A robot's forearm is rolled by a tube shaft, whose front end needs a gear that drives the reducer. Positions are from the tube's front end, forward positive, in mm.

- Tube: 49 outside, 38 bore; a low key 14 wide and 20 long, 2 proud, centred at -18.
- Two reducer gears, opposite each other at 51 centres: module 1.5, 34 teeth, from +30 to +38.
- The reducer's carrier begins at +40.
- Bearing 65 × 100 × 18, from -17 to +1. A spring pulls the tube rearward with 300 N, and this bearing must take it.
- Another shaft, 36 across, turns inside and passes right through.
- Torque 40 N m continuous, 79 N m peak; grease.
- 1,500 a year.

At 51 mm centres with 34-tooth mates, the gear has 34 teeth too. At peak they carry 79 / 0.0255 = 3,100 N, shared by two meshes, so it is 16MnCr5, hobbed, case-hardened and ground where it fits.

One piece does three jobs. Its hub is a light press fit on the tube and bottoms on the tube's end. The spring pulls the tube away from that stop, so the hub goes on with retaining compound. The hub's outside is the bearing's 65 mm seat, and a 72 mm collar ahead of it passes the spring's pull to the inner ring. The teeth stand in front, from +29 to +39, 1 mm short of the carrier.

A 37 mm bore leaves 0.5 mm all round the inner shaft. The neck behind the teeth is 46 mm, below their 47.25 mm root, so the hob runs out freely. Its wall is 4.5 mm, and torsion is about 7 MPa.

The key presses with 79 / 0.0245 = 3,200 N on 2 × 20 mm, or 81 MPa. Its keyway is blind and ends in a groove for the slotting tool.

CAD program (FreeCAD, mm):

```python
"""The gear on the tube shaft's front end. Forward is +z, and the tube's front end lies at z = 1321."""

import math
import FreeCAD as App
import Part
from FreeCAD import Vector

LEAD_IN = 0.8
SEAT = 0.012
BACKLASH = 0.04
KEY_WIDE, KEY_WAY = 14, 2.1
FRONT_BEARING = 1304
SHAFT_D, SHAFT_STOP = 49, 1321
START = 1292
OUTSIDE = [(65 + SEAT, FRONT_BEARING + 18), (72, 1326), (46, 1350), (54, 1360)]  # the neck lets the hob run out
BORE = [(SHAFT_D, SHAFT_STOP), (37, 1360)]
MODULE, TEETH, GEAR_START, GEAR_STOP = 1.5, 34, 1350, 1360
SUN_RELIEF = (56, SHAFT_STOP - 6, SHAFT_STOP - 1)


def polar(r, angle):
    return Vector(r * math.cos(math.radians(angle)), r * math.sin(math.radians(angle)), 0)


def contour(start, steps, way=1):
    """(radius, z) along a stepped shaft (way 1) or bore (way -1), every outer corner chamfered."""
    points, low = [], start
    for k, (d, high) in enumerate(steps):
        r = d / 2
        drops = [way * (r - steps[n][0] / 2) if 0 <= n < len(steps) else 2 * LEAD_IN for n in (k - 1, k + 1)]
        a, b = (min(LEAD_IN, max(drop, 0) / 2) for drop in drops)
        points += [(r - way * a, low), (r, low + a)] if a else [(r, low)]
        points += [(r, high - b), (r - way * b, high)] if b else [(r, high)]
        low = high
    return points


def half_tooth(module, teeth, r):
    """Half the angle, in degrees, of a 20 degree involute tooth at radius r."""
    pressure = math.radians(20)
    there = math.acos(min(1, module * teeth / 2 * math.cos(pressure) / r))
    return math.degrees((math.pi / 2 - BACKLASH / module) / teeth + math.tan(pressure) - pressure - math.tan(there) + there)


def gear_outline(module, teeth):
    """A spur gear with a tooth on +x."""
    pitch = module * teeth / 2
    root, tip = pitch - 1.25 * module, pitch + module + 0.1
    foot = max(root, pitch * math.cos(math.radians(20)))
    flank = [(r, half_tooth(module, teeth, r)) for r in (foot, (foot + tip) / 2, tip)]
    edges = []
    for k in range(teeth):
        turn = 360 * k / teeth
        rise, fall = ([polar(r, turn + way * half) for r, half in flank] for way in (-1, 1))
        before, after, following = (polar(root, turn + angle) for angle in (-flank[0][1], flank[0][1], 360 / teeth - flank[0][1]))
        if foot > root:
            edges.append(Part.makeLine(before, rise[0]))
        edges += [Part.Arc(*rise).toShape(), Part.makeLine(rise[2], fall[2]), Part.Arc(*fall[::-1]).toShape()]
        if foot > root:
            edges.append(Part.makeLine(fall[0], after))
        edges.append(Part.makeLine(after, following))
    return Part.Face(Part.Wire(edges))


profile = [Vector(r, 0, z) for r, z in contour(START, OUTSIDE) + contour(START, BORE, -1)[::-1]]
part = Part.Face(Part.makePolygon(profile + profile[:1])).revolve(Vector(0, 0, 0), Vector(0, 0, 1), 360)

gear = gear_outline(MODULE, TEETH).extrude(Vector(0, 0, GEAR_STOP - GEAR_START))
gear.translate(Vector(0, 0, GEAR_START))
blank = Part.makeCylinder(MODULE * (TEETH / 2 + 2), GEAR_STOP - GEAR_START, Vector(0, 0, GEAR_START))
part = part.cut(blank.cut(gear))

keyway = Part.makeBox(SHAFT_D / 2 + KEY_WAY, KEY_WIDE, SUN_RELIEF[1] + 2 - START, Vector(0, -KEY_WIDE / 2, START))
part = part.cut(keyway)

d, start, stop = SUN_RELIEF
relief = Part.makeCylinder(d / 2, stop - start, Vector(0, 0, start))
part = part.cut(relief)

result = part.removeSplitter()
Part.show(result)
```
